This compound gear takes the motor's speed down twice inside a hobby servo. Datum: its lower face, on its axis, x toward the motor.

- It turns freely on a fixed steel pin, 1.5 mm across, at up to 2,400 rpm.
- Input: brass pinion, 9 teeth, module 0.3, 20 degrees, shift +0.35, 8.55 mm away toward +x, from z −0.85 to 1.65. Reduction 5.33:1.
- Output: acetal wheel, 50 teeth, module 0.3, 20 degrees, shift −0.45, 9 mm away toward +x, from z 1.75 to 3.45. Reduction 5:1.
- Fixed boss below at z −0.05, another gear above at z 3.95.
- Stall torque 11 mN m.
- Greased, in air that may be damp and warm; it must never bind.
- Yearly need: 100,000.

The two reductions fix 48 teeth on the wheel and 10 on the pinion. Both mates are brass or acetal, so plain nylon, PA6, gives an unlike pair in each mesh. At stall the pinion's teeth carry 11.2 / 1.5 = 7.5 N over 1.7 mm, which is not light for teeth this small. If one tooth takes it all at its tip, the force leans there and 6.0 N of it bends the tooth, 0.62 mm above a root 0.57 mm thick: 6 × 6.0 × 0.62 / (1.7 × 0.57²) = 40 MPa. PA6 yields at about 80 MPa dry, but at about 45 MPa damp, and lower still when warm. Plain nylon thus has little in hand at stall, and perhaps none when damp and warm. Damp gears must be stalled warm before the mould is cut; if their teeth stay bent, the gear needs glass.

Nylon grows when damp. The wheel is therefore moulded small, with a shift of −0.6 and thinned teeth, which leaves room in the first mesh. The pinion has a shift of +0.35 for thicker roots; 0.46 mm remains between root and bore.

The wheel is 1.2 mm thick, so it passes under the acetal wheel. The gear is 3.9 mm high, 0.1 mm less than the gap between the boss and the upper gear.

The bore is 1.53 mm, 0.03 mm over the pin, with a lead-in below. Both toothings and the core pin stand in one mould half, so they run true to each other.

CAD program (build123d, mm):

```python
"""First gear."""

from collections import namedtuple
from math import acos, cos, degrees, pi, radians, sin, tan
from build123d import *

LEAD_IN = 0.3
Toothing = namedtuple("Toothing", "module teeth shift addendum thinning pressure_angle")
WHEEL_1 = Toothing(0.3, 48, -0.6, 1, 0.1, 20)
PINION_1 = Toothing(0.3, 10, 0.35, 1, 0.03, 20)
GEAR_BORE = 1.53
FACE_1 = 1.2
GEAR_1_H = 3.9


def level(z):
    return Plane.XY.offset(z)


def polar(radius, angle):
    return radius * cos(radians(angle)), radius * sin(radians(angle))


def tip_radius(toothing):
    return toothing.module * (toothing.teeth / 2 + toothing.shift + toothing.addendum)


def toothed(z, toothing, tooth_at=None, gap_at=None):
    """Involute teeth with round roots; a tooth or a gap points to the mating gear."""
    module, teeth, shift, _, thinning, pressure_angle = toothing
    alpha, pitch = radians(pressure_angle), 360 / teeth
    base, root, tip = module * teeth / 2 * cos(alpha), module * (teeth / 2 + shift - 1.25), tip_radius(toothing)
    foot = max(base, root + 0.25 * module)
    radii = [foot + (tip - foot) * (k / 4) ** 1.5 for k in range(5)]
    at_base = (pi / 2 + 2 * shift * tan(alpha) - thinning) / teeth + tan(alpha) - alpha
    flank = [(r, degrees(at_base - tan(acos(base / r)) + acos(base / r))) for r in radii]
    first = gap_at + pitch / 2 if tooth_at is None else tooth_at
    with BuildSketch(level(z)) as gear:
        with BuildLine():
            for k in range(teeth):
                middle = first + k * pitch
                rising = [polar(r, middle - half) for r, half in flank]
                falling = [polar(r, middle + half) for r, half in reversed(flank)]
                Spline(rising)
                ThreePointArc(rising[-1], polar(tip, middle), falling[0])
                Spline(falling)
                ThreePointArc(falling[-1], polar(root, middle + pitch / 2), polar(foot, middle + pitch - flank[0][1]))
        make_face()
    return gear.sketch


with BuildPart() as gear:
    extrude(toothed(0, WHEEL_1, gap_at=0), FACE_1)
    extrude(toothed(FACE_1, PINION_1, tooth_at=0), GEAR_1_H - FACE_1)
    with Locations(Rotation(180, 0, 0)):
        CounterSinkHole(GEAR_BORE / 2, GEAR_BORE / 2 + LEAD_IN, GEAR_1_H, 90)

result = gear.part
```
